- Holds a small optical sensor beside a belt, in two places on one machine; two a year.
- Datum: the M4 fixing screw, in a flat steel side plate.
- Place one: the sensor's axis is 45 mm above the screw and 8 mm to one side, where it spots boxes that are too tall.
- Place two: the same offsets with the whole thing lying on its side, so that the sensor looks across the belt just above it.
- Sensor: M5 threaded body 7 mm long, 8 mm head, and a thin nut 8 mm across flats. It looks square to the side plate.
- Someone may knock or pull the sensor with 50 N, square to the plate.
- Indoor air, no washing.

Both places ask for the same two offsets, so one flat piece does for both, upright or on its side. It is laser cut from 3 mm S355 and zinc plated, with no bends.

A 17 x 14 mm pad takes the M4 screw in a 4.5 mm hole. From it a stalk 6 mm wide rises to a ring 11.4 mm across, with a 5.3 mm hole for the sensor. The ring gives the sensor's head and nut a full seat, and 3 mm plate leaves 4 mm of the 7 mm thread for the nut.

The knock sets the thickness. Just above the pad the lever is 38 mm, so 50 x 38 = 1,900 N mm over 6 x 3² / 6 = 9 mm³ gives 211 MPa. At 2 mm it would be 475 MPa, and the stalk would stay bent. A single screw holds by friction only, so a sideways knock can turn the bracket, and it is then set again.

The model, in CadQuery:

```python
"""Sensor bracket."""

import cadquery as cq

CLEAR = {2: 2.4, 3: 3.4, 4: 4.5, 5: 5.5}  # ISO 273 medium
SENSOR_PAD = 14
SENSOR_OFFSET = 8
SENSOR_STALK = 6
STALK_T = 3
MID_EYE = 45

ORIGIN = [(0, 0)]
height = MID_EYE

x, y = eye = SENSOR_OFFSET, height

pad = (
    cq.Workplane("XY")
    .center(x + SENSOR_STALK / 2 - (SENSOR_PAD + 3) / 2, 0)
    .rect(SENSOR_PAD + 3, SENSOR_PAD)
    .extrude(STALK_T)
    .edges("|Z")
    .fillet(1.5)
)
stalk = cq.Workplane("XY").center(x, y / 2).rect(SENSOR_STALK, y).extrude(STALK_T)
boss = cq.Workplane("XY").pushPoints([eye]).circle(5.7).extrude(STALK_T)

result = (
    pad.union(stalk)
    .union(boss)
    .faces(">Z")
    .workplane(origin=(0, 0, STALK_T))
    .pushPoints(ORIGIN)
    .hole(CLEAR[4])
    .pushPoints([eye])
    .hole(5.3)
)
```
